Two legs of a drone's landing gear meet the frame in one bracket under its lower plate. Datum: the plate's underside at the aircraft's centre; x forward, y outward.
- The legs are 19.05 mm tubes. Their axes cross the underside at x ±52, y 120, and spread outward by 13° going down.
- Four M4 frame bolts reach 6 mm below the plate at x ±40, y 71.8 and x ±66.8, y 98.6. M4 screws can be added at x ±26, y 106 and x 0, y 90.
- The plate ends at y 115.
- The cover's lower edge passes 0.9 mm above the plate's underside at y 117 to 119. Beyond x ±74.5 it slopes down, to 10 mm below the underside at x ±81.
- A tray hangs inboard: its side is at y 63 up to x ±52, then runs out to y 81 at x ±70.
- The worst touchdown bends each leg outward with 85 N m.
- Legs must come off for repair.
- Outdoors, wet with pesticide; 20,000 a year.

The legs stand outside the plate and the strong bolts lie inside, so the whole problem is leading 85 N m inward. From the plate's edge to the inner bolt is 43 mm, which would put about 2 kN on that bolt alone.

I die-cast it in A380, which forms ribs freely. Its 3 to 4% copper lets it pit when wet, so it is painted; the sockets and threads are masked, and the legs go in greased. Each leg sits 35 mm deep in a socket milled to 19.1 mm and is held by a cross screw. Inboard the socket's wall grows from about 2.3 to 5 mm. There a gusset starts, about 5 mm thick under the flange and 4 mm at its heel, and reaches to 41 mm from the leg's axis, toward the inner bolt, and a shorter spur heads at 46° for the outer one. A web, about 6 mm thick under the flange and 4 mm at its lower edge, joins the gussets' toes, so that they can't tip sideways.

The flange is only 4 mm thick, with 7 mm bosses at the seven tapped holes. Its inner corners are cut back to follow the tray.

CAD program (CadQuery, mm):

```python
"""Leg bracket."""

from math import cos, radians, sin, tan
import cadquery as cq

ARM_Z = 490
ARM_ANGLES = (-45, 45, 135, 225)
DRAFT = 1
BORE_DRAFT = 0.6
CLEAR_3 = 3.4
PLATE_T = 1.9
FRAME_H = 20
PLATE_Z = FRAME_H + PLATE_T
CLAMP_BOLTS = [(x, y) for x in (79, 117) for y in (-22.5, 22.5)]
BRACKET_SCREWS = [(-26, 106), (26, 106), (0, 90)]
SKID_Y = 225
SKID_Z = 13
LEG_X, LEG_LEAN = 52, 13
LEG_TOP = (ARM_Z - PLATE_Z - SKID_Z) / cos(radians(LEG_LEAN))
LEG_ENDS = (13, LEG_TOP - 7)
LEG_SCREW = LEG_TOP - 35
RING_R = 12.2
BRACKET_T, BRACKET_BOSS, LEG_SEAT_D, LEG_SOCKET = 4, 7, 19.1, -42
BRACKET_PLAN = [(47, -53), (64, -35.5), (74, -35.5), (74, 14.5)]  # it reaches the four frame bolts
HEEL_D, HEEL_R, HEEL_Z = 22, 14.5, -29  # the socket's wall is thicker where the ribs meet it
GUSSET_T, GUSSET_ROOT, SPUR_ANGLE = 5.4, 14, 46
WEB_T, WEB_L, WEB_DRAFT = 6.6, 112, 2.5  # the web that joins the gussets' toes
GUSSET, SPUR = (41, -14, -27.5), (27, -3, -20)  # reach from the socket's axis, heights of toe and heel


def slope(angle):
    return tan(radians(angle))


def facing_down(z):
    """A workplane at height z that looks down; its y axis is the part's y axis."""
    return cq.Workplane(cq.Plane(origin=(0, 0, z), xDir=(-1, 0, 0), normal=(0, 0, -1)))


def peg(d, z0, z1, draft=0):
    """A round boss of diameter d at z0; it narrows by the draft toward z1."""
    end_r = d / 2 - abs(z1 - z0) * slope(draft)
    return (
        cq.Workplane("XZ")
        .polyline([(0, z0), (d / 2, z0), (end_r, z1), (0, z1)])
        .close()
        .revolve(360, (0, 0, 0), (0, 1, 0))
    )


def turned(x, y, angle):
    return x * cos(radians(angle)) - y * sin(radians(angle)), x * sin(radians(angle)) + y * cos(radians(angle))


FRAME_BOLTS = [turned(x, y, angle) for angle in ARM_ANGLES for x, y in CLAMP_BOLTS]
NUTTED_BOLTS = [(x, y) for x, y in FRAME_BOLTS if abs(y) < abs(x)]
BRACKET_BOLTS = [place for place in FRAME_BOLTS if place not in NUTTED_BOLTS]
BRACKET_HOLES = [(x, y) for x, y in BRACKET_BOLTS if y > 0] + BRACKET_SCREWS
BRACKET_Y = SKID_Y - LEG_TOP * sin(radians(LEG_LEAN))  # from the aircraft's centre, along the plate
UNDER_PLATE = cq.Plane(
    origin=(0, -BRACKET_Y * cos(radians(LEG_LEAN)), BRACKET_Y * sin(radians(LEG_LEAN))),
    xDir=(1, 0, 0),
    normal=(0, sin(radians(LEG_LEAN)), cos(radians(LEG_LEAN))),
)  # seen from a leg bracket


def bracket_gusset(reach, toe, heel):
    """A rib from a socket toward -y; its edge rises from the heel to the toe."""
    edge = cq.Plane(origin=(0, -reach, toe), xDir=(1, 0, 0), normal=(0, toe - heel, reach - HEEL_R))
    return (
        facing_down(GUSSET_ROOT)
        .center(0, -reach / 2)
        .rect(GUSSET_T, reach)
        .extrude(GUSSET_ROOT - heel, taper=DRAFT)
        .intersect(cq.Workplane(edge).rect(200, 200).extrude(100))
    )


def leg_bracket_casting():
    """The origin lies midway between the legs' axes at the plate's underside, 120 mm outward of the aircraft's centre.
    z runs up the legs, 13 degrees from the plate's normal; the flange lies under the lower plate.
    A gusset, a spur and the web between the gussets lead each leg's moment to two frame bolts"""
    corners = [*BRACKET_PLAN, *((-x, y) for x, y in reversed(BRACKET_PLAN))]
    plan = cq.Sketch().polygon([*corners, corners[0]]).vertices().fillet(6)
    casting = (
        facing_down(12.5)
        .placeSketch(plan)
        .extrude(24.5, taper=BORE_DRAFT)
        .intersect(cq.Workplane(UNDER_PLATE).rect(400, 400).extrude(-BRACKET_T))
    )
    for x in (-LEG_X, LEG_X):
        casting = (
            casting.union(peg(2 * RING_R - 0.8, LEG_SOCKET, 6, -DRAFT).translate((x, 0, 0)))
            .union(peg(HEEL_D, HEEL_Z, 6, -DRAFT).translate((x, HEEL_D / 2 - HEEL_R, 0)))
            .union(bracket_gusset(*GUSSET).translate((x, 0, 0)))
        )
    for way in (-1, 1):
        spur = bracket_gusset(*SPUR).rotate((0, 0, 0), (0, 0, 1), way * SPUR_ANGLE)
        casting = casting.union(spur.translate((way * LEG_X, 0, 0)))

    web = (
        facing_down(GUSSET_ROOT)
        .placeSketch(cq.Sketch().rect(WEB_L, WEB_T).vertices().fillet(2))
        .extrude(GUSSET_ROOT - GUSSET[1], taper=WEB_DRAFT)
        .translate((0, -GUSSET[0], 0))
    )
    rib = facing_down(2).rect(2 * LEG_X, 3).extrude(16, taper=DRAFT)
    boss = peg(11.5, -1, -BRACKET_BOSS, LEG_LEAN + 2).val()
    bosses = (
        cq.Workplane(UNDER_PLATE)
        .pushPoints(BRACKET_HOLES)
        .eachpoint(lambda place: boss.moved(place), True)
    )
    casting = (
        casting.union(web)
        .union(rib)
        .union(bosses)
        .cut(cq.Workplane(UNDER_PLATE).rect(400, 400).extrude(100))
    )
    for x in (-LEG_X, LEG_X):
        socket = peg(LEG_SEAT_D - 2, LEG_ENDS[1] - LEG_TOP + 3, LEG_SOCKET, -DRAFT)
        casting = casting.cut(socket.translate((x, 0, 0)))
    return casting


LEGS = [(-LEG_X, 0), (LEG_X, 0)]
bolt_holes = cq.Workplane(UNDER_PLATE).pushPoints(BRACKET_HOLES).circle(4 / 2).extrude(-BRACKET_BOSS - 1)
leg_seats = (
    cq.Workplane("XY", origin=(0, 0, LEG_SOCKET))
    .pushPoints(LEGS)
    .circle(LEG_SEAT_D / 2)
    .extrude(LEG_ENDS[1] - LEG_TOP - LEG_SOCKET)
)
leg_screws = (
    cq.Workplane("XZ", origin=(0, 0, LEG_SCREW - LEG_TOP))
    .pushPoints(LEGS)
    .circle(CLEAR_3 / 2)
    .extrude(20, both=True)
)

result = leg_bracket_casting().cut(bolt_holes).cut(leg_seats).cut(leg_screws)
```
